A drone's front right rotor arm plugs into the wing's boom, and this socket is the boom's half of the joint. Let z run outward from the boom's end, in mm. The boom is a 25 x 1 tube. The arm's plug has a cone from 18.48 across at z = 5.1 to 19.97 at z = 20, where a flat shoulder 24.4 across stops on the socket's end face. It has 3 mm pins at z = 13: a key at the top and a coding pin 130° from it, anticlockwise as seen from the rotor. The other three arms have theirs at 70, 200 and 260°. A collar with an M27 x 1.5 thread from z = 9.5 to 17 draws the plug home, and its 27.9 bore seals on a 24.5 x 2 O-ring at z = 4. A 14 mm connector sits from z = -10 to 4, located by a 3 mm pin at z = -6, which passes through the boom's top and so sets the socket's angle too. The rotor pulls up 52 N at z = 256. Crews join it by hand outdoors; 120 a year.

Cone, thread and spigot must share one axis, or the rotor's axis tilts. I turn the socket from 6061-T6, then cut slots and pin hole, and anodise it.

The spigot is 22.7 mm in the boom's 23 mm bore, for a glue line, and 24 long. At z = -10 the moment is 52 x 266 = 13.8 N·m. If the spigot's thin end, bored to 19, took all of it, the stress would be 24 MPa. A 27.4 mm flange stops against the boom, and the O-ring's groove follows it.

The key's slot is 3.1 mm wide and gives the angle. The coding slot is 3.4, so that it only sorts the arms and does not fight the key. Both flare by 1 mm a side at the mouth, and the key enters 8.5 mm before home, ahead of the thread. They end at z = 11, clear of the pins, so the plug's shoulder stops first, on the socket's end face at z = 20. The cone then has 0.03 mm of play across: it centres the plug, while the end face keeps it from tilting, and must be turned square to the cone's axis. A 14.1 mm bore takes the connector.

The model, in CadQuery:

```python
"""Front right coupling socket. z runs outward from the boom's end, and x points up, to the key."""

import cadquery as cq

COLLAR_THREAD, CONE, KEY_Z = (27, 1.5), ((18.4, 4), (20, 20)), 13  # the key enters 8.5 before home, the thread 6 and the connector 5
CODING = (70, 130, 200, 260)
KEY_SLOT, CODING_SLOT, SLOT_FLARE = 3.1, 3.4, 1
SOCKET_SPIGOT = 22.7
PIN_HOLE = 3.1
SOCKET_PIN_Z = -6


def both_sides(corners):
    """An outline that is symmetric about x = 0, from its corners at positive x."""
    return [*corners, *((-x, y) for x, y in reversed(corners))]


SOCKET_OUTSIDE = ((11, -24), (SOCKET_SPIGOT / 2, -23.4), (SOCKET_SPIGOT / 2, 0), (13.7, 0), (13.7, 2.5), (12.3, 2.5), (12.3, 5.5), (12.7, 5.5), (COLLAR_THREAD[0] / 2, 6.3), (COLLAR_THREAD[0] / 2, 14.7), (12.7, 15.5), (12, 15.5), (12, 19.7), (11.7, 20))
SOCKET_INSIDE = ((CONE[1][0] / 2 + 0.3, 20), (CONE[1][0] / 2 - 0.015, 19.7), (CONE[0][0] / 2, CONE[0][1]), (7.05, CONE[0][1]), (7.05, -10), (9.5, -10), (9.5, -24))


def coupling_slots(k):
    return (0, KEY_SLOT), (CODING[k], CODING_SLOT)


k = 1

face = CONE[1][1]
socket = (
    cq.Workplane("XZ")
    .polyline(SOCKET_OUTSIDE + SOCKET_INSIDE)
    .close()
    .revolve(360, (0, 0, 0), (0, 1, 0))
)

for angle, wide in coupling_slots(k):
    slot = (
        cq.Workplane("YZ")
        .workplane(offset=8)
        .polyline(both_sides([(wide / 2, KEY_Z - 2), (wide / 2, face - SLOT_FLARE), (wide / 2 + SLOT_FLARE + 1, face + 1)]))
        .close()
        .extrude(7)
        .rotate((0, 0, 0), (0, 0, 1), angle)
    )
    socket = socket.cut(slot)

pin_hole = cq.Workplane("YZ", origin=(0, 0, SOCKET_PIN_Z)).circle(PIN_HOLE / 2).extrude(14)

result = socket.cut(pin_hole)
```
